Each of these gears is driven by a 15-tooth pinion of module 1, 17.5 mm away, at 3/4 of its speed, and moves two legs of a walking toy, one from each face. The legs' rods turn on pegs 5.5 mm from the gear's axis, half a turn apart; a peg has a 3.6 mm pin, 7.5 mm long, and its shoulder stands 5.1 mm from the gear's middle plane. The gear runs between two plates, 6.6 mm apart, each with a 17.3 mm round window, and the rods sweep across its centre 5.3 mm from the middle plane. A held leg puts 44 mN m on the gear and 8 N on a peg. Four per toy make 400,000 a year.

The rods cross the centre on both faces, so an axle has nowhere to end. The gear carries a 17 mm ring on each face instead, which runs in the plate's window with 0.3 mm of play.

It has 20 teeth, 6.2 mm wide. The tooth load of 44/10 = 4.4 N is light for ABS, and injection moulding forms teeth, rings and sockets together.

Inside the rings it is cored to a 1.5 mm web. Two tall bosses stand 5.5 mm from the axis, and each takes a peg from one face only. The socket is 7.7 mm deep, so it runs past the middle plane and guides the pin over most of the gear's thickness. Three short ribs grip the pin. A narrower bore continues to the other face.

The low hub at the centre ends 0.8 mm below the rod and carries the gate, where its stub touches nothing. It stands only 0.3 mm from each tall boss, and with the gap left open the mould's steel between them would be a blade nearly 4 mm high, too thin to last. So a rib 2 mm wide joins the hub to both tall bosses on each face, from the web up to the hub's end. Beside the rib the steel starts 0.7 mm thick, and half a millimetre further out it is 1.2 mm.

The part in CadQuery (millimetres):

```python
"""Crank gear."""

import math
import cadquery as cq

DRAFT = 0.5
BOSS_DRAFT = 1
WALL = 1.5
PLAY = 0.2  # in the legs' pivots, on the diameter and along them
SEAT_PLAY = 0.08  # of the wall, on the diameter
CRUSH = 0.08  # the pin is so much wider than the ribs' crests
RIB_W = 0.3
RIB_GRIP = 0.7  # length of crest on the pin
RIB_RAMP = 0.4
SEAT_STRAIGHT = 2.3  # length of pin that stands in the straight end of a seat; the rest has draft
LEAD_IN = 0.4  # chamfer at the end of a peg's pin
EJECTOR_MARK = (3.4, 0.1)  # diameter, depth
CRANK_R = 5.5
PEG_PIN_D = 3.6
CRANK_PIN_L = 7.5
PLATE_IN = 3.3
PLATE_OUT = PLATE_IN + WALL
LINK_SEAT = 5.1  # face of the tall bosses, which the pegs' shoulders and the rods lie on
FRAME_MODULE = 1
FRAME_BACKLASH = 0.2
CRANK_TEETH = 20
GEAR_W = 2 * PLATE_IN - 2 * PLAY
CRANK_RING_D = 17
CRANK_RING_BORE = 14.8
CRANK_SOCKET_D = 5.9
CRANK_BACK_BORE = 3.2  # the far end of a peg's socket takes no peg
CRANK_HUB = (4.6, 2.2)  # diameter, bore
CRANK_HUB_END = PLATE_OUT - 0.3  # it carries the gate's stub, well under the rod
HUB_RIB_W = 2  # fills the gaps between hub and tall bosses, too narrow for the mould's steel
CRANK_MARKS = (1.8, 8.2, 9.2)  # diameter, pitches
LOW_SOCKET_R = 4.2
LOW_SOCKET = (5.2, 3.2)  # diameter, bore


def pin(d, z0, z1):
    """A straight pin or hole from z0 to z1."""
    return cq.Workplane("XY", origin=(0, 0, z0)).circle(d / 2).extrude(z1 - z0)


def cone(r0, r1, z0, z1):
    """A cone of radius r0 at z0 and r1 at z1."""
    return cq.Workplane(obj=cq.Solid.makeCone(r0, r1, abs(z1 - z0), cq.Vector(0, 0, z0), cq.Vector(0, 0, z1 - z0)))


def boss(d, z0, z1, draft=BOSS_DRAFT):
    """A boss of diameter d at z0 that narrows toward z1 by the draft."""
    return cone(d / 2, d / 2 - abs(z1 - z0) * math.tan(math.radians(draft)), z0, z1)


def ribbed_seat(d, z0, z1, reach, lead=0.2):
    """The seat of a pin of diameter d, from its mouth at z0 to z1. The ribs take the last of the pin's full diameter, which ends reach from the mouth."""
    way = math.copysign(1, z1 - z0)
    foot, drafted = z0 + way * (reach - RIB_GRIP - RIB_RAMP), reach - SEAT_STRAIGHT
    bore = d + SEAT_PLAY
    ribs = (
        cq.Workplane("XY", origin=(0, 0, foot))
        .polarArray(d / 2, 90, 360, 3)
        .rect(RIB_W, RIB_W)
        .extrude(z1 - foot)
        .cut(cone(bore / 2, (d - CRUSH) / 2, foot, foot + way * RIB_RAMP))
        .cut(pin(d - CRUSH, foot + way * RIB_RAMP, z1))
    )
    return (
        boss(bore + 2 * drafted * math.tan(math.radians(DRAFT)), z0, z0 + way * drafted, DRAFT)
        .union(pin(bore, z0 + way * drafted, z1))
        .union(cone(bore / 2 + lead, bore / 2, z0, z0 + way * lead))
        .cut(ribs)
    )


def involute(angle):
    return math.tan(angle) - angle


def half_tooth(module, teeth, thinning, r):
    """Half the angle that a 20 degree involute tooth takes up at radius r."""
    pressure = math.radians(20)
    base = module * teeth / 2 * math.cos(pressure)
    thickness = module * math.pi / 2 - thinning
    return thickness / (module * teeth) + involute(pressure) - involute(math.acos(min(base / r, 1)))


def spur(module, teeth, backlash, z=0.0, inset=0.0):
    """The outline of a spur gear at height z with a tooth on +x; inset moves it in all round."""
    pitch = module * teeth / 2
    tip = pitch + module - inset
    root = pitch - 1.25 * module - inset
    start = pitch * math.cos(math.radians(20))
    flank = [(r, half_tooth(module, teeth, backlash / 2 + 2.2 * inset, r)) for r in (start, 0.6 * start + 0.4 * tip, tip)]
    foot = flank[0][1]

    def at(r, angle):
        return r * math.cos(angle), r * math.sin(angle)

    gear = cq.Workplane("XY", origin=(0, 0, z)).moveTo(*at(root, -foot))
    for k in range(teeth):
        turn = k * math.tau / teeth
        rise = [at(r, turn - angle) for r, angle in flank]
        fall = [at(r, turn + angle) for r, angle in reversed(flank)]
        gear = (
            gear.lineTo(*rise[0])
            .threePointArc(rise[1], rise[2])
            .lineTo(*fall[0])
            .threePointArc(fall[1], fall[2])
            .lineTo(*at(root, turn + foot))
        )
        if k < teeth - 1:
            gear = gear.lineTo(*at(root, turn + math.tau / teeth - foot))
    return gear.close().val()


def half_frame_teeth(teeth):
    """The upper half of a frame gear's blank, drafted from its middle plane."""
    inset = GEAR_W / 2 * math.tan(math.radians(BOSS_DRAFT))
    middle = spur(FRAME_MODULE, teeth, FRAME_BACKLASH)
    face = spur(FRAME_MODULE, teeth, FRAME_BACKLASH, z=GEAR_W / 2, inset=inset)
    return cq.Workplane(obj=cq.Solid.makeLoft([middle, face], True))


def crank_socket(side):
    """The seat of the peg on that face; the two faces' pegs stand half a turn apart."""
    return ribbed_seat(
        PEG_PIN_D, side * LINK_SEAT, side * (LINK_SEAT - CRANK_PIN_L - PLAY), reach=CRANK_PIN_L - LEAD_IN
    ).translate((side * CRANK_R, 0, 0))


# the rib from the hub to both tall bosses; sockets are cut through it
hub_rib = cq.Workplane("XY").rect(2 * CRANK_R, HUB_RIB_W).extrude(CRANK_HUB_END, taper=BOSS_DRAFT)

gear = (
    half_frame_teeth(CRANK_TEETH)
    .union(boss(CRANK_RING_D, GEAR_W / 2, PLATE_OUT))
    .cut(boss(CRANK_RING_BORE, PLATE_OUT, WALL / 2))
    .union(boss(CRANK_HUB[0], 0, CRANK_HUB_END))
    .union(hub_rib)
    .cut(boss(CRANK_HUB[1], PLATE_OUT, WALL / 2))
)
for side in (-1, 1):
    gear = (
        gear.union(boss(CRANK_SOCKET_D, 0, LINK_SEAT).translate((side * CRANK_R, 0, 0)))
        .union(boss(LOW_SOCKET[0], 0, GEAR_W / 2).translate((0, side * LOW_SOCKET_R, 0)))
        .cut(boss(LOW_SOCKET[1], GEAR_W / 2, WALL / 2).translate((0, side * LOW_SOCKET_R, 0)))
    )
gear = gear.mirror("XY", union=True)

for side in (-1, 1):
    gear = gear.cut(crank_socket(side))
    gear = gear.cut(boss(CRANK_BACK_BORE, -side * LINK_SEAT, 0).translate((side * CRANK_R, 0, 0)))

# ejector marks
marks = (
    cq.Workplane("XY", origin=(0, 0, -WALL / 2))
    .rarray(*CRANK_MARKS[1:], 2, 2)
    .circle(CRANK_MARKS[0] / 2)
    .extrude(EJECTOR_MARK[1])
)

result = gear.cut(marks)
```
